This door closes the electrical side of a machine's cabinet and carries the motor's speed controller.

Datum: the middle of the opening, 286 wide × 390 high; x runs from hinge to lock, z up.
- A foam gasket 3 thick lies round the opening, from 2 to 12 outside it on the hinge side, 2 to 20 on the lock side, and 4 to 14 above and below. The door's edge must press into it by about 1.
- A second door begins 14 beyond the opening on the lock side.
- Hinge screws M4 at x −136, z ±130 and ±150.
- Quarter-turn lock, 22 diameter, at x 118, z 0.
- Speed controller at x 90, z 130: body 52 × 78, through the door; two M4, 90 apart in height.
- Safety magnet at x 124, z −70: two M4, 22 apart in height.
- Two press-in M4 studs for cable clamps, x −36 and −65, z −40.
- Welded on inside, as separate pieces: an M6 earth stud at x 10, z −10, since the controller runs on 220 V, and a steel bar 24 × 6, 404 long, centred behind the hinge screws and tapped M4 for them.
- Indoors, 12 a year.

A flat sheet would need a stiffening frame and give the gasket no edge to press on. So the door is a shallow pan of 1.5 mm DC01 with rims 18 deep on all four sides. The rims stiffen it, and their edges sink into the foam.

It measures 302 × 410, which puts the rims well within the gasket's width: 8 mm outside the opening at the sides, 10 mm above and below. On the lock side that leaves 6 mm to the next door.

The rims meet corner to corner and are welded there, so the seal has no gap. All openings are cut in the flat by laser: 53 × 79 for the controller, 22.5 for the lock, 4.5 for the M4 screws and 4.0 for the press-in studs. Powder coat follows the welding and the pressing in of the clamp studs, with the earth stud, both clamp studs and the hinge bar's threads masked.

Laser and brake suit a dozen a year, as a change of controller only changes the cutting file.

The part in OpenSCAD (millimetres):

```openscad
// Control door. x = 0 is the middle of the cabinet: the middle of the door's opening lies at x = -100, z = 0.

$fn = 96;
eps = 0.01;

CABINET_L = 550;
CABINET_T = 1.5;
SIDE_LIP = 32;
WELD_GAP = 0.3;
PARTITION_X = 55;
MULLION_X = 54;
MULLION_W = 22;
CONTROL_OPENING = [SIDE_LIP - CABINET_L / 2, MULLION_X - MULLION_W / 2];
DOOR_LAP = 8;
DOOR_H = 410;
DOOR_DEEP = 18;
HINGE_X = 264;
HINGE_Z = 140;
HINGE_DOOR_X = 28;
HINGE_DOOR_HOLES = 20;
LOCK_IN = 25;
LOCK_D = 22;
LOCK_X = CONTROL_OPENING[1] - LOCK_IN;
INTERLOCK_HOLES = 22;
INTERLOCK_OFF = 29.5;
INTERLOCK_Z = -70;
INTERLOCK_AT = [PARTITION_X - CABINET_T - INTERLOCK_OFF, INTERLOCK_Z];
SPEED_AT = [-10, 130];
SPEED_BODY = [52, 78];
SPEED_HOLES = 90;
DOOR_STUDS = [[-136, -40], [-165, -40]];
CLEAR_M4 = 4.5;
SIDES = [-1, 1];

function arc(centre, r, from, to) =
    let (n = $fn / 4)
    [for (i = [0:n]) let (a = from + (to - from) * i / n) centre + r * [cos(a), sin(a)]];

// Sheet folded to a U with an inside radius of t: its back on y = 0, its legs toward -y.
module channel_section(width, depth, t) {
    right = [width / 2 - 2 * t, -2 * t];
    left = [-right[0], right[1]];
    polygon(concat(
        [[width / 2, -depth]],
        arc(right, 2 * t, 0, 90),
        arc(left, 2 * t, 90, 180),
        [[-width / 2, -depth], [t - width / 2, -depth]],
        arc(left, t, 180, 90),
        arc(right, t, 90, 0),
        [[width / 2 - t, -depth]]
    ));
}

// One folded channel of the pan, with its rims running on past the bends.
module folded(across, along) {
    bend = 2 * CABINET_T;
    rim = along - 2 * (CABINET_T + WELD_GAP);
    linear_extrude(along - 2 * bend, center = true)
        channel_section(across, DOOR_DEEP, CABINET_T);
    for (x = [-across / 2, across / 2 - CABINET_T])
        translate([x, -DOOR_DEEP, -rim / 2])
            cube([CABINET_T, DOOR_DEEP - bend, rim]);
}

// A shallow pan that laps over an opening; its outer face is y = 0. Its rims meet corner to corner, and are welded there.
module door_pan(opening) {
    wide = opening[1] - opening[0] + 2 * DOOR_LAP;
    translate([(opening[0] + opening[1]) / 2, 0, 0]) {
        folded(wide, DOOR_H);
        rotate([0, -90, 0]) folded(DOOR_H, wide);
    }
}

// The screws in the door's two hinges.
module hinge_holes(x, apart) {
    for (end = SIDES, side = SIDES)
        translate([x, end * HINGE_Z + side * apart / 2])
            circle(d = CLEAR_M4);
}

// All openings in the door's face, drawn in x and z.
module openings() {
    translate([LOCK_X, 0]) circle(d = LOCK_D + 0.5);
    hinge_holes(-(HINGE_X - HINGE_DOOR_X), HINGE_DOOR_HOLES);
    translate(INTERLOCK_AT)
        for (side = SIDES)
            translate([0, side * INTERLOCK_HOLES / 2]) circle(d = CLEAR_M4);
    translate(SPEED_AT) {
        offset(r = 1) square([SPEED_BODY[0] - 1, SPEED_BODY[1] - 1], center = true);
        for (side = SIDES)
            translate([0, side * SPEED_HOLES / 2]) circle(d = CLEAR_M4);
    }
    for (at = DOOR_STUDS)
        translate(at) circle(d = 4);
}

difference() {
    door_pan(CONTROL_OPENING);
    translate([0, eps, 0])
        rotate([90, 0, 0])
            linear_extrude(CABINET_T + 2 * eps)
                openings();
}
```
